On the back of a pipe facer this disc turns at 18.7 rpm, anticlockwise seen from the pipe, and carries the blade that planes pipe ends between 129 and 315 mm radius, outdoors; the pipe pushes with up to 3 kN, and a jam can put 1100 N m on it. It is centred by a 32 mm spigot on the spindle's end, which has six M10 threads every 60 degrees from 30, and three 10 mm pins every 120 from 0 that reach 16 mm into the disc, all on a 60 mm circle; behind it lie a chain case and slide pads at 320 to 329 mm radius, 0.3 mm clear. The blade, 210 x 36 x 6 mm on a 0.3 mm shim with four M6 screws 54 mm apart, must stand 0.4 mm proud, the whole tool must stay under 125 kg, and 200 are needed a year.

A plain steel disc 655 mm across and 20 mm thick weighs 53 kg, the same in aluminium 18 kg, so I use 6061-T6, plasma-cut, turned and then milled.

Only the hub and the rim have to run true, one on the spindle and one over the pads. Between 170 and 580 mm diameter the back is turned 3 mm deeper, which saves another 2 kg.

The blade's seat slopes by 5 degrees for relief and puts the edge 60 mm ahead of the radius, so it shears and the shaving winds outward. Ahead of it lies a gullet 110 mm wide and 13 mm deep, open at the rim. It is blind, since a slot would lead shavings to the chain case.

In a jam each pin takes 1100 / (3 x 0.03) = 12.2 kN. Only 1.8 mm of metal parts its hole from the next M10 head's well, so I count just the 9.5 mm of disc below the wells: 129 MPa on 10 x 9.5 mm, and 6061-T6 yields at 240 or more. The M10 heads lie below the face, and jacking screws in three M8 threads draw the disc off its pins.

CAD program (OpenSCAD, mm):

```openscad
// Rear disc.

$fn = 96;
FN_DISC = 360;  // the disc's large radii
eps = 0.01;

CLEAR_10 = 11;  // clearance hole for M10
DISC_D = 655;
DISC_T = 20;
DISC_EDGE = 1;
DISC_BORE = 32;
DISC_CIRCLE = 60;
DISC_WELL_D = 17.5;
DISC_WELL = 10.5;
DRIVE_PIN_D = 10;
DRIVE_PINS = 3;
BLADE_L = 210;
BLADE_W = 36;
BLADE_T = 6;
SHIM_T = 0.3;
BLADE_R = 213;
BLADE_PROUD = 0.4;
BLADE_RELIEF = 5;
BLADE_PITCH = 54;
BLADE_LEAD = 60;  // the edge runs so far ahead of the radius: it shears at 11 to 28 degrees, and the shaving winds outward
GULLET_W = 110;
GULLET_DEPTH = 13;
GULLET_CORNER = 7;
BLADE_SEAT_W = 45;
DISC_HUB_D = 170;
DISC_RIM_D = 580;
DISC_HOLLOW = 3;

module circle_spots(diameter, count, start = 0) {
    for (k = [0 : count - 1])
        rotate([0, 0, start + 360 * k / count])
            translate([diameter / 2, 0, 0])
                children();
}

module through_hole(d) {
    translate([0, 0, -eps])
        cylinder(d = d, h = DISC_T + 2 * eps);
}

// A ring with all four of its edges chamfered
module chamfered_ring(bore, outside, height, edge) {
    ri = bore / 2;
    ro = outside / 2;
    rotate_extrude($fn = FN_DISC)
        polygon([
            [ri + edge, 0], [ro - edge, 0],
            [ro, edge], [ro, height - edge],
            [ro - edge, height], [ri + edge, height],
            [ri, height - edge], [ri, edge]
        ]);
}

// Middle of the blade's outer face on the disc; its cutting edge lies along x and faces -y.
module blade_place() {
    translate([BLADE_R, -BLADE_LEAD, DISC_T + BLADE_PROUD])
        rotate([-BLADE_RELIEF, 0, 0])
            translate([0, BLADE_W / 2, 0])
                children();
}

// A slot from inside the blade's inner end to beyond the disc's rim; the blade's middle is at x, and one side at y.
module disc_slot(x, y, width) {
    translate([x - BLADE_L / 2 - GULLET_CORNER - 1, y - width])
        offset(r = GULLET_CORNER)
            translate([GULLET_CORNER, GULLET_CORNER])
                square([BLADE_L + BLADE_SEAT_W - 2 * GULLET_CORNER, width - 2 * GULLET_CORNER]);
}

module gullet_outline() {
    disc_slot(BLADE_R, BLADE_T - BLADE_LEAD, GULLET_W);
}

module blade_seat_outline() {
    disc_slot(0, BLADE_W / 2 + 0.5, BLADE_SEAT_W);
}

module front_disc() {
    difference() {
        chamfered_ring(DISC_BORE, DISC_D, DISC_T, DISC_EDGE);

        circle_spots(DISC_CIRCLE, 6, 30) {
            union() {
                through_hole(CLEAR_10);
                translate([0, 0, DISC_T - DISC_WELL])
                    cylinder(d = DISC_WELL_D, h = DISC_WELL + eps);
            }
        }
        circle_spots(DISC_CIRCLE, DRIVE_PINS)
            through_hole(DRIVE_PIN_D);
        circle_spots(DISC_CIRCLE, DRIVE_PINS, 180 / DRIVE_PINS)
            through_hole(8);  // M8: jacking screws bear on the spindle's end and draw the disc off its pins

        // the back is hollowed between hub and rim
        translate([0, 0, -eps])
            linear_extrude(DISC_HOLLOW + eps)
                difference() {
                    circle(d = DISC_RIM_D, $fn = FN_DISC);
                    circle(d = DISC_HUB_D, $fn = FN_DISC);
                }

        // Gullet, in which the shaving curls ahead of the blade and winds out at the rim
        translate([0, 0, DISC_T - GULLET_DEPTH])
            linear_extrude(GULLET_DEPTH + eps)
                gullet_outline();

        // Seat of blade and shim, sloped by the relief angle
        blade_place()
            translate([0, 0, -BLADE_T - SHIM_T])
                linear_extrude(2 * (BLADE_T + SHIM_T))
                    blade_seat_outline();

        blade_place()
            for (i = [0 : 3])
                translate([(i - 1.5) * BLADE_PITCH, 0, -2 * DISC_T])
                    cylinder(d = 6, h = 2 * DISC_T);  // M6
    }
}

mirror([0, 1, 0])
    front_disc();
```
